A hand crank turns a 16 mm steel shaft that shakes dust off a filter, and this bearing guides the shaft's upper end under the filter's sheet-metal cap. Four M5 screws on a 48 mm circle, at 45° to the axes, come down through the cap and a felt ring, with lock nuts 8 mm across flats underneath. The shaft is pushed up from below, out of sight, each time the cartridge is changed; it turns slowly for a minute a day in fine dust, without oil, and presses sideways with up to 50 N. Yearly need: 2,000.

Running dry in dust at hand speed suits acetal. The chamfer at its lower edge leaves 5.5 mm of the 7 mm bore to bear on the 16 mm shaft, so 50 N is only 50/(16 × 5.5) = 0.57 MPa.

The bore is 16.3 mm, and a 1.5 mm chamfer at its lower edge catches the shaft as it comes up unseen. The disc is 70 mm across, which gives the felt a broad flat face to be squeezed against.

A solid disc 7 mm thick would sink as it cools. I core it from below and leave about 2.5 mm of wall at the top, round the shaft, at the rim and round each 5.5 mm screw hole. The screw bosses come out 10.5 mm across, wide enough for the nuts. Rim and pockets have 1° of draft, and the pockets' floors a 1 mm radius.

The part in FreeCAD (millimetres):

```python
"""Top bearing. Moulded, and cored from below between hub, rim and screw bosses."""

import math
import FreeCAD as App
import Part
from FreeCAD import Vector

DRAFT = 1
SPINDLE_D = 16
BEARING_LEAD = 1.5
BEARING_D = 70
BEARING_T = 7
BEARING_WALL = 2.5
BEARING_CIRCLE = 48
CLEAR = {3: 3.4, 4: 4.5, 5: 5.5, 6: 6.6, 8: 9, 10: 11}


def slope(degrees):
    return math.tan(math.radians(degrees))


def screw_points():
    r = BEARING_CIRCLE / 2
    angles = [math.radians(a) for a in (45, 135, 225, 315)]
    return [Vector(r * math.cos(a), r * math.sin(a), 0) for a in angles]


def bearing_disc(bore, t, hole_d, draft=0):
    # makeCone needs two different radii
    if draft:
        disc = Part.makeCone(BEARING_D / 2, BEARING_D / 2 - t * slope(draft), t)
    else:
        disc = Part.makeCylinder(BEARING_D / 2, t)
    holes = [Part.makeCylinder(hole_d / 2, t + 2, p - Vector(0, 0, 1)) for p in screw_points()]
    return disc.cut([Part.makeCylinder(bore / 2, t + 2, Vector(0, 0, -1))] + holes)


boss = CLEAR[5] / 2 + BEARING_WALL
bore = SPINDLE_D + 0.3
bearing = bearing_disc(bore, BEARING_T, CLEAR[5], DRAFT)
lead_edges = [e for e in bearing.Edges
              if abs(e.CenterOfMass.z) < 1e-4 and abs(e.Curve.Radius - bore / 2) < 1e-4]
bearing = bearing.makeChamfer(BEARING_LEAD, lead_edges)

# The core narrows upwards, so the hub and the bosses widen
depth = BEARING_T - BEARING_WALL
inset = depth * slope(DRAFT)
rim_r = BEARING_D / 2 - BEARING_WALL
hub_r = SPINDLE_D / 2 + BEARING_WALL
core = Part.makeCone(rim_r, rim_r - inset, depth)
hub = Part.makeCone(hub_r, hub_r + inset, depth)
bosses = [Part.makeCone(boss, boss + inset, depth, p) for p in screw_points()]
bearing = bearing.cut(core.cut([hub] + bosses))

floor_edges = [e for e in bearing.Edges if abs(e.CenterOfMass.z - depth) < 1e-4]
bearing = bearing.makeFillet(1, floor_edges)

result = bearing
Part.show(result)
```
